In the head of a mist robot, one upright part carries the liquid basin, brings air up through it and ties the head together. Heights are from the neck's top face, which has a through thread M36 x 2, 32 mm deep, with air below at 100 Pa. A 3 mm plastic shell lies on that face and must be clamped. The basin's 4 mm support plate has its underside at 81, the basin's 3 mm floor begins at 85, and an M40 x 1.5 nut holds the floor down. Peroxide solution, 1.8 kg, stands up to 128. The air must come out above it, and nothing poured in from the top may run down the air way. At 174 a filler neck with a 36.1 mm socket sits on top, held by three M4 screws at radius 11.5; it pulls the dome down with up to 200 N and takes the cap's torque. 200 a year.

Peroxide on all sides calls for PVC, and at 200 a year the part is turned from rod, with all its seats in line.

From below, an M36 thread screws into the neck, in a thread sealant that locks, so that opening the cap doesn't unscrew the pipe. A 56 mm body follows, whose lower face clamps the shell and whose upper face, at 81 mm, carries the support plate. A step above it holds an O-ring under the basin's floor, and an M40 thread takes the nut. The stem then narrows to 36 mm for the filler neck.

A 25 mm bore brings the air up but ends blind below the top, so liquid poured in can't run straight down to the fan. Two 14 mm cross holes at 150 mm give four mouths. Their lower edges lie 15 mm above the liquid.

The solid top also leaves room for the three M4 threads, 9 mm deep. At the cross holes about 200 mm² remain, so 200 N makes 1 MPa.

The model, in build123d:

```python
"""Stand pipe. Carries the basin and ties the head together; the fan's air leaves it above the liquid.
z counts from the ground under the robot; the neck's top face is at z = 1492 (BOWL_Z)."""

import math
from build123d import *

WALL = 3  # all formed shells
BOWL_Z = 1492
BASIN_Z = 1577
CARRIER_T = 4
PITCH = {3: 0.5, 4: 0.7, 5: 0.8, 6: 1, 8: 1.25}


def tan(angle):
    return math.tan(math.radians(angle))


def at(bearing, out, z=0, across=0):
    """A place on a bearing; its -y points outward."""
    return Rot(0, 0, bearing) * Pos(across, -out, z)


def facing(bearing, out, z, across=0):
    """The same place with its z pointing outward and its y up."""
    return at(bearing, out, z, across) * Rot(90, 0, 0)


def spot(bearing, out, across=0):
    return tuple(at(bearing, out, 0, across).position)[:2]


def ring_of(count, r, first=0):
    return [spot(first + 360 / count * k, r) for k in range(count)]


def outline(*corners):
    """A face through corners (x, y), or (x, y, radius) where one is rounded."""
    points, edges, ends = [Vector(c[0], c[1]) for c in corners], [], []
    for k, corner in enumerate(corners):
        p, radius = points[k], corner[2] if len(corner) > 2 else 0
        a, b = (points[k - 1] - p).normalized(), (points[(k + 1) % len(points)] - p).normalized()
        half = math.radians(a.get_angle(b)) / 2
        reach = radius / math.tan(half)
        ends.append((p + a * reach, p + (a + b).normalized() * radius * (1 / math.sin(half) - 1) if radius else None, p + b * reach))
    for k, (start, middle, end) in enumerate(ends):
        if (start - ends[k - 1][2]).length > 1e-6:
            edges.append(Edge.make_line(ends[k - 1][2], start))
        if middle is not None:
            edges.append(Edge.make_three_point_arc(start, middle, end))
    face = Face(Wire(edges))
    return face if face.normal_at().Z > 0 else -face


def turned(*corners):
    """A body of revolution about z through corners (r, z) or (r, z, radius)."""
    with BuildPart() as body:
        revolve(Plane.XZ * outline(*corners), Axis.Z)
    return body.part


def tapped(d, depth):
    """A blind thread below z = 0, with its core hole three pitches deeper."""
    core, floor = (d - PITCH[d]) / 2, -depth - 3 * PITCH[d]
    return turned((0, 0), (d / 2, 0), (d / 2, -depth), (core, -depth), (core, floor), (0, floor - core / tan(59)))


def cut(tool, places):
    """Takes a feature out of the part that is being built, at each place."""
    add([(p if isinstance(p, Location) else Pos(*p)) * tool for p in places], mode=Mode.SUBTRACT)


def pin(d, length):
    """A round cutter below z = 0."""
    return Solid.make_cylinder(d / 2, length, Plane.XY.offset(-length))


PIPE_Z, PIPE_TOP, PIPE_BORE, PIPE_BORE_TOP, PIPE_PORT_Z, PIPE_PORT_D = 1474, 1666, 25, 1650, 1642, 14
PIPE_SEAT, CARRIER_Z = BOWL_Z + WALL, BASIN_Z - CARRIER_T
STEM_R = 18
FILLER_SCREWS = ring_of(3, 11.5, 60)
FILLER_TAP = 9
PIPE = ((17, PIPE_Z), (18, PIPE_Z + 1), (18, PIPE_SEAT - 4), (16.5, PIPE_SEAT - 4), (16.5, PIPE_SEAT), (28, PIPE_SEAT), (28, CARRIER_Z), (24.5, CARRIER_Z), (24.5, BASIN_Z - 1.45),
        (21.5, BASIN_Z - 1.45), (21.5, BASIN_Z), (19, BASIN_Z), (19, BASIN_Z + 3), (20, BASIN_Z + 3), (20, BASIN_Z + 16), (STEM_R, BASIN_Z + 18),
        (STEM_R, PIPE_TOP - 1), (STEM_R - 1, PIPE_TOP))

with BuildPart() as pipe:
    revolve(Plane.XZ * outline((PIPE_BORE / 2, PIPE_Z), *PIPE, (0, PIPE_TOP), (0, PIPE_BORE_TOP + PIPE_BORE / 2 / tan(59)), (PIPE_BORE / 2, PIPE_BORE_TOP)), Axis.Z)
    cut(pin(PIPE_PORT_D, 40), [facing(a, 20, PIPE_PORT_Z) for a in (0, 90)])
    cut(tapped(4, FILLER_TAP), [(*p, PIPE_TOP) for p in FILLER_SCREWS])

result = pipe.part
```
